A survey boat's hull turns about an upright spindle. This housing holds the spindle's bearings and belongs to the hull.

Zero is the underside of the hull's 8 mm carrying plate, which has a 66 mm bore and six M5 threads on an 86 mm circle, two of them on the hull's long axis. The deck's top is at +13.5, with a 67 mm hole. Two 6006 bearings (55 outside, 13 wide) occupy −4.5 to −17.5 and −56.5 to −69.5, with a spacer between their outer rings. Two 55 x 8 shaft seals sit above, from −0.5 to +15.5. The motor plate's upper face is at −79.5; it is 4 mm thick, with a 52 mm bore and four M4 clearance holes on a 62 mm circle, at 45 degrees to that axis. A 44 mm hub turns inside the lower end.

Loads: 1,000 N upward from a wave, and 180 N m of tilt when someone lifts a hull's tip. No seawater may pass the plate's bore. Make 20 a year.

Both bearings must share one axis, so everything round is turned from 6061 and anodised against salt. Tilt puts 180 N m / 52 mm = 3.5 kN on each bearing, or about 5 MPa on its seat, which aluminium carries easily.

Seals and bearings all measure 55 mm outside, so one straight bore takes them from above. The lower bearing stands on a shoulder, where the bore narrows to 46 mm and still clears the 44 mm hub. A circlip in a 58 mm groove holds the upper one, in the gap left under the seals.

A 98 mm flange, 5 mm thick, bears under the plate and takes the six M5 screws. The 66 mm spigot above it centres the housing and carries an O-ring against the plate's bore.

Below the flange the outside is turned down to 63 mm, leaving 4 mm of wall. The last 16 mm stay at 70 mm, because the motor plate's M4 threads need the metal. A short 52 mm pilot centres that plate.

The part in FreeCAD (millimetres):

```python
"""Bearing housing. z = 0 lies 41.5 below the carrying plate's underside; x runs along the hull."""

import math

import FreeCAD as App
import Part
from FreeCAD import Vector

DECK_H = 55
DECK_T = 3.5
BACKING_T = 8
BED_T = 2
BEARING_OD = 55
BEARING_W = 13
BEARING_SPAN = 52
SEAL_W = 8
HOUSING_TOP, HOUSING_D, SPIGOT_D, PILOT_D, THROAT_D = DECK_H + 2, 70, 66, 52, 46
HOUSING_FLANGE_D, HOUSING_FLANGE_T, HOUSING_PCD, PLATE_PCD = 98, 5, 86, 62
BACKING_Z = DECK_H - DECK_T - BED_T - BACKING_T
UPPER_Z = HOUSING_TOP - 2 * SEAL_W - 4 - BEARING_W  # under two seals and the circlip
LOWER_Z = UPPER_Z - BEARING_SPAN
CLIP_Z, CLIP_GROOVE_D, CLIP_GROOVE_W = UPPER_Z + BEARING_W, 58, 2.2  # DIN 472
O_RING_Z = BACKING_Z + 4.5
O_GROOVE_D = 62.9
O_GROOVE_W = 2.8
PLATE_TOP, PLATE_T = LOWER_Z - 10, 4
PLATE_Z = PLATE_TOP - PLATE_T
WAIST_D, WAIST_Z = 63, PLATE_TOP + 16  # the housing is thick only round the motor plate's screws
UP, DOWN = Vector(0, 0, 1), Vector(0, 0, -1)
PITCH = {3: 0.5, 4: 0.7, 5: 0.8, 6: 1.0, 8: 1.25}
CLEAR = {3: 3.4, 4: 4.5, 5: 5.5, 6: 6.6, 8: 9.0}


def polar(radius, angle):
    return radius * math.cos(math.radians(angle)), radius * math.sin(math.radians(angle))


def circle_of(diameter, count, start=0):
    return [polar(diameter / 2, start + 360 * k / count) for k in range(count)]


def at(spots, z):
    return [Vector(x, y, z) for x, y in spots]


def holes(d, deep, places, direction=DOWN):
    """Holes that run from each place along the direction."""
    return [Part.makeCylinder(d / 2, deep, place, direction) for place in places]


def blind_threads(size, deep, places, direction=DOWN):
    """Tapped holes, drilled three pitches deeper than the thread."""
    return holes(size, deep, places, direction) + holes(size - PITCH[size], deep + 3 * PITCH[size], places, direction)


def turned(*outline):
    """The solid that an outline of (radius, z) sweeps about z."""
    points = [Vector(r, 0, z) for r, z in outline]
    face = Part.Face(Part.makePolygon(points + points[:1]))
    solid = face.revolve(Vector(0, 0, 0), Vector(0, 0, 1), 360)
    if solid.Volume < 0:
        solid.reverse()
    return solid


def ring(z, d, length, bore):
    """A round step with a bore, from z up."""
    outer = Part.makeCylinder(d / 2, length, Vector(0, 0, z))
    return outer.cut(Part.makeCylinder(bore / 2, length, Vector(0, 0, z)))


def broken(outline, edges):
    """The outline with chamfers at the corners named in edges, {index: size}."""
    points, out = [Vector(r, 0, z) for r, z in outline], []
    for k, p in enumerate(points):
        near = (points[k - 1], points[(k + 1) % len(points)])
        out += [p + (q - p).normalize() * edges[k] for q in near] if k in edges else [p]
    return [(p.x, p.z) for p in out]


PLATE_SCREWS = circle_of(PLATE_PCD, 4, 45)


def housing_outside():
    """From the top down."""
    under = BACKING_Z - HOUSING_FLANGE_T
    line = [(BEARING_OD / 2, HOUSING_TOP), (SPIGOT_D / 2 - 0.03, HOUSING_TOP), (SPIGOT_D / 2 - 0.03, BACKING_Z), (HOUSING_FLANGE_D / 2, BACKING_Z), (HOUSING_FLANGE_D / 2, under), (HOUSING_D / 2, under)]
    line += [(HOUSING_D / 2, PLATE_TOP), (PILOT_D / 2 - 0.02, PLATE_TOP), (PILOT_D / 2 - 0.02, PLATE_Z), (THROAT_D / 2, PLATE_Z)]
    return broken(line, {1: 1, 3: 0.5, 4: 0.5, 6: 0.5, 8: 0.5})


def housing_inside():
    """From the top down: one bore for both seals and both bearings."""
    return [(BEARING_OD / 2 + 0.7, HOUSING_TOP), (BEARING_OD / 2, HOUSING_TOP - 1.2), (BEARING_OD / 2, LOWER_Z), (THROAT_D / 2, LOWER_Z), (THROAT_D / 2, PLATE_Z)]


def make_bearing_housing():
    housing = turned(*housing_inside(), *housing_outside()[-2:0:-1])
    housing = housing.cut(ring(WAIST_Z, HOUSING_FLANGE_D, BACKING_Z - HOUSING_FLANGE_T - 2 - WAIST_Z, WAIST_D))
    housing = housing.cut(Part.makeCylinder(CLIP_GROOVE_D / 2, CLIP_GROOVE_W, Vector(0, 0, CLIP_Z)))
    housing = housing.cut(ring(O_RING_Z - O_GROOVE_W / 2, HOUSING_D, O_GROOVE_W, O_GROOVE_D))
    housing = housing.cut(holes(CLEAR[5], HOUSING_FLANGE_T, at(circle_of(HOUSING_PCD, 6), BACKING_Z)))
    housing = housing.cut(blind_threads(4, 10, at(PLATE_SCREWS, PLATE_TOP), UP))
    return housing.removeSplitter()


result = make_bearing_housing()
Part.show(result)
```
